Two LC plugs to IEC 61754-20 enter an optical module side by side, 6.25 mm apart, and this body guides them, catches their latches and holds the glass they meet. Measured back from the ports' mouth and up from their axes, each port must stay within 4.65 and 4.75 mm square over its full depth, finish included, and the optical plane lies 9.9 mm behind the latch catch. Two bought ferrule stubs, with a 3.02 mm body 1.9 mm long behind a flange 4 mm across and 1 mm thick, end in that plane. The body hangs from a flat shell seat 3.15 mm above the axes, with M1.6 screws at x ±6.1, 17.6 mm behind the mouth, and a conductive gasket grips it all round at 6.9 mm. The module maker needs 20,000 a year.

The ports' 0.1 mm window decides the material. Over 10.4 mm of depth a port with 0.25 degrees of draft would change by 0.09 mm and, once plated, keep only 0.005 mm spare at each end. Small zinc castings vary by about 0.02 mm either way, so many ports would fall outside the window, and gauging would only sort out the rejects. The ports therefore have 0.1 degrees of draft, which zinc allows on a core polished lengthwise. Drawn 4.728 at the mouth and 4.692 at the floor, a port changes by 0.036 mm and keeps 0.03 mm spare at each end after 5 µm of nickel. That is only 0.01 mm more than the castings vary, so they must still be gauged. A slide forms both ports.

- The catches stand 1.5 mm behind the mouth. They are the front walls of windows that open downward, so the die needs no further slide for them.
- Flange seats lie at 11.4 mm, which is 1.5 + 9.9.
- Behind them the bores are reamed to 3.0 mm, a 0.02 mm press on the stubs over 1.9 mm.
- The body is 12.8 mm wide, with plain outer faces for the gasket.
- A tail 15.6 mm wide and 1.5 mm thick, level with the top face, carries the two screw holes.

The model, in OpenSCAD:

```openscad
// LC receptacle.

$fn = 96;

GAP = 0.1;  // play round the stubs' flanges
CORNER_R = 0.9;
M16_CLEAR = 1.8;
PORT_SCREWS = [[-6.1, 94], [6.1, 94]];
LC_Y = 111.6;
LC_PITCH = 6.25;
LC_DRAFT = 0.5;
LC_PORT = 4.71;  // plated, a port lies within 4.65 and 4.75 from mouth to floor, with 0.03 to spare for the casting
PORT_DRAFT = 0.1;
LC_WIDTH = 12.8;
LC_TOP = 3.15;
LC_BOTTOM = -5.15;
LC_LENGTH = 13.3;
LC_TAIL = [15.6, 1.5];
LC_TAIL_Y = 92.3 - LC_Y;
LC_CATCH = 1.5;
LC_DEPTH = 10.4;
LC_EARS = 4.4;
LC_EAR_Z = -3.35;
LC_LEVER = 2.4;
LC_LEVER_Z = -4.4;
LC_WINDOW = 3.8;
PORTS = [-LC_PITCH / 2, LC_PITCH / 2];
STUB_FLANGE = [4, 1];
STUB_BORE = 3;  // reamed; the stub is pressed in from the front, down to its flange

reamed = true;

grow = LC_DEPTH * tan(PORT_DRAFT);
eps = 0.01;

// Block of the given size at z = 0 that narrows upwards; "over" prolongs it below
module drafted(size, height, draft, over = 0) {
    base = [for (s = size) s + 2 * over * tan(draft)];
    tip = [for (s = size) s - 2 * height * tan(draft)];
    translate([0, 0, -over])
        linear_extrude(height = height + over, scale = [tip[0] / base[0], tip[1] / base[1]])
            square(base, center = true);
}

module body() {
    translate([0, -LC_LENGTH / 2, LC_TOP])
        mirror([0, 0, 1])
            drafted([LC_WIDTH, LC_LENGTH], LC_TOP - LC_BOTTOM, LC_DRAFT);
}

module tail() {
    translate([0, 0, LC_TOP - LC_TAIL[1]])
        linear_extrude(height = LC_TAIL[1])
            difference() {
                offset(r = CORNER_R)
                    offset(delta = -CORNER_R)
                        translate([-LC_TAIL[0] / 2, LC_TAIL_Y])
                            square([LC_TAIL[0], 1.5 - LC_LENGTH - LC_TAIL_Y]);
                // screws
                for (p = PORT_SCREWS)
                    translate([p[0], p[1] - LC_Y])
                        circle(d = M16_CLEAR);
            }
}

// Port with a way for the latch's ears; a slot for its lever; a window whose front wall is the catch
module port() {
    rotate([90, 0, 0])
        drafted([LC_PORT + grow, LC_PORT + grow], LC_DEPTH, PORT_DRAFT, eps);
    // ears
    translate([0, 0, LC_EAR_Z / 2])
        rotate([90, 0, 0])
            drafted([LC_EARS + 2 * grow, -LC_EAR_Z], LC_DEPTH, PORT_DRAFT, eps);
    // lever
    translate([-LC_LEVER / 2, -LC_CATCH - eps, LC_LEVER_Z])
        cube([LC_LEVER, LC_CATCH + 2 * eps, -LC_LEVER_Z]);
    // window
    translate([-LC_EARS / 2, -LC_CATCH - LC_WINDOW, LC_BOTTOM - eps])
        cube([LC_EARS, LC_WINDOW, -LC_BOTTOM + eps]);
}

// Seat of the stub's flange, and its bore
module seat() {
    translate([0, -LC_DEPTH, 0])
        rotate([90, 0, 0])
            translate([0, 0, -eps]) {
                cylinder(r = STUB_FLANGE[0] / 2 + GAP, h = STUB_FLANGE[1] + eps);
                if (reamed)
                    cylinder(d = STUB_BORE, h = LC_LENGTH - LC_DEPTH + 2 * eps);
            }
}

difference() {
    union() {
        body();
        tail();
    }
    for (x = PORTS)
        translate([x, 0, 0]) {
            port();
            seat();
        }
}
```
